- Covers the charging socket and main switch in a robot's rear shell, keeps cleaning water off them, and must not get lost when it is open.
- Datum: the shell's outer skin at the opening's middle; depth is inward.
- Shell: wall 3 mm, leaning 2°; opening 40 wide, 32 high, corners of radius 5.
- Behind it the socket's nose reaches up to 2.7 mm under the skin.
- A bracket of 2 mm sheet has its outer face 12.7 deep, with a free hole of 4 mm, 10 to one side and 12.5 below the middle.
- It is opened by a fingernail about once a day and must come out 25 mm, so that it can swing aside.
- Wiped with disinfectant.
- 300 a year.

A hinged door would need a pin, a catch and a seal. One piece of moulded silicone can do all three jobs, and it stays soft after wiping.

A lip 44 x 36 laps the opening by 2 mm all round and stands 1.2 proud of the skin. Behind it a plug fills the opening. A bead 0.8 mm high all round grips behind the wall. Its sloping back lets it squeeze in. Its front is square, so on the way out it is peeled from behind the wall, starting at the ridge.

The groove between lip and bead is 2.8 mm wide, 0.2 less than the wall, so the stretched silicone draws the lip against the skin. With a play of 0.3 behind the wall nothing would press on the lip, and water could creep under it. The bead's front leans with the wall: an upright one that touched at the top would stand 1.1 mm off at the bottom. The slope at its back is only 2 mm long, so that the bead reaches its full height at the top too, where the wall leans in.

The plug is hollow, with walls of 2 mm, so that the bead can give. The hollow also clears the socket's nose by 1.2 mm.

A ridge 10 x 3 mm at one side gives the nail a hold. A tail 3.5 across runs through the bracket's hole and ends in a barb of 5.5. The barb sits 25 mm behind the bracket when the flap is shut, which is how far the flap comes out. Being soft, the bead can be stripped from the mould's core. The barb cannot: it would have to be dragged through the tail's bore of 3.5, which is tighter than the bracket's hole that must hold it. So the core is split along the tail. The plug is peeled off it first, which stretches the tail by 6 mm, and then the halves open.

The part in FreeCAD (millimetres):

```python
"""Charge flap. A soft plug with a lip that seats on the rear shell, a bead behind the wall, a tab for the finger nail, and a barbed tether through the inlet bracket.

The origin is on the floor, on the robot's axis, with z up and +y outward; the brief's datum lies at (0, 247.7, 164)."""

import math
import FreeCAD as App
import Part
from FreeCAD import Vector

WALL = 3
BASE_HALF, BASE_TAPER = 250.5, 2  # half width at the bumper, and the lean of the walls
BASE_CORNER, BASE_FLAT = 127, 133  # centre of the corner arcs; half width less their radius
BUMPER_TOP = 84
SHELL_Z = 85
BAND_Z = 227
FLAP_Z, FLAP_W, FLAP_H, FLAP_R = 164, 44, 36, 5
FLAP_LAP, FLAP_LIP, FLAP_BEAD, FLAP_PULL = 2, 1.2, 0.8, 25  # its lip over the opening, its bead behind it, and how far it comes out
TAIL_X = 10
TAIL_Z = 151.5
TAIL_D = 3.5
TAIL_BARB = 5.5
FLAP_SQUEEZE, FLAP_RAMP = 0.2, 2  # how much narrower its groove is than the wall, and the length of the bead's sloping back
SHEET = 2
INLET_Y = -235
BACK = Vector(0, -1, 0)
FAR = 400


def tan(degrees):
    return math.tan(math.radians(degrees))


def crown_radius(half, along, across, r):
    """Radius of the arc that joins two corner arcs and reaches out to half."""
    return ((half - along) ** 2 + across**2 - r**2) / (2 * (half - along - r))


def base_half(z):
    return BASE_HALF - (z - BUMPER_TOP) * tan(BASE_TAPER)


def base_body(inset, z0, z1):
    """The cone of the base's rear crown, the only part of its wall that the flap meets."""
    half = base_half(z0)
    radius = crown_radius(half, BASE_CORNER, BASE_CORNER, half - BASE_FLAT)
    bottom = radius - inset
    top = bottom - (z1 - z0) * tan(BASE_TAPER)
    return Part.makeCone(bottom, top, z1 - z0, Vector(0, half - radius, z0))


def rounded_rectangle(width, height, r, y):
    """A wire across y, centred on the flap."""
    x, z = width / 2 - r, height / 2 - r
    corners = [(x, z, 0), (-x, z, 90), (-x, -z, 180), (x, -z, 270)]
    arcs = []
    for cx, cz, start in corners:
        points = []
        for angle in (start, start + 45, start + 90):
            a = math.radians(angle)
            points.append(Vector(cx + r * math.cos(a), y, FLAP_Z + cz + r * math.sin(a)))
        arcs.append(points)
    edges = []
    for k, points in enumerate(arcs):
        edges.append(Part.Arc(*points).toShape())
        edges.append(Part.LineSegment(points[2], arcs[(k + 1) % 4][0]).toShape())
    return Part.Wire(edges)


def flap_outline(y, grow=0):
    """The opening under the flap's lip."""
    return rounded_rectangle(FLAP_W + 2 * (grow - FLAP_LAP), FLAP_H + 2 * (grow - FLAP_LAP), FLAP_R + grow, y)


def prism(outline, length):
    """An outline drawn across y, extruded outward."""
    return Part.Face(outline).extrude(Vector(0, length, 0))


FLAP_BACK = base_half(FLAP_Z) - 2 * WALL

skin, r = base_half(FLAP_Z), TAIL_D / 2
barb = skin + INLET_Y + SHEET + FLAP_PULL

lip = prism(rounded_rectangle(FLAP_W, FLAP_H, FLAP_R, 0), FAR)
lip = lip.cut(base_body(0, SHELL_Z, BAND_Z))

bead_y = FLAP_BACK + FLAP_RAMP
part = Part.makeLoft([flap_outline(FLAP_BACK), flap_outline(bead_y, FLAP_BEAD)], True, True)
part = part.fuse(prism(flap_outline(bead_y, FLAP_BEAD), FAR - bead_y))
part = part.common(base_body(WALL - FLAP_SQUEEZE, SHELL_Z, BAND_Z))  # the bead's front, as moulded, leans with the wall
part = part.multiFuse([prism(flap_outline(FLAP_BACK), FAR - FLAP_BACK), lip]).removeSplitter()
part = part.common(base_body(-FLAP_LIP, SHELL_Z, BAND_Z))
part = part.cut(prism(flap_outline(0, -2), skin - WALL / 2))

tail = Part.makeCylinder(r, barb, Vector(-TAIL_X, skin, TAIL_Z), BACK)
tail = tail.fuse(Part.makeCone(TAIL_BARB / 2, r - 0.5, 5, Vector(-TAIL_X, skin - barb, TAIL_Z), BACK))

tab_x, tab_r = 3 - FLAP_W / 2, 3 / 2
low, high = FLAP_Z - 5 + tab_r, FLAP_Z + 5 - tab_r
right_low, right_high = Vector(tab_x + tab_r, skin, low), Vector(tab_x + tab_r, skin, high)
left_low, left_high = Vector(tab_x - tab_r, skin, low), Vector(tab_x - tab_r, skin, high)
tab = prism(
    Part.Wire([
        Part.LineSegment(right_low, right_high).toShape(),
        Part.Arc(right_high, Vector(tab_x, skin, high + tab_r), left_high).toShape(),
        Part.LineSegment(left_high, left_low).toShape(),
        Part.Arc(left_low, Vector(tab_x, skin, low - tab_r), right_low).toShape(),
    ]),
    3,
)

result = part.fuse(tail).fuse(tab).removeSplitter()
Part.show(result)
```
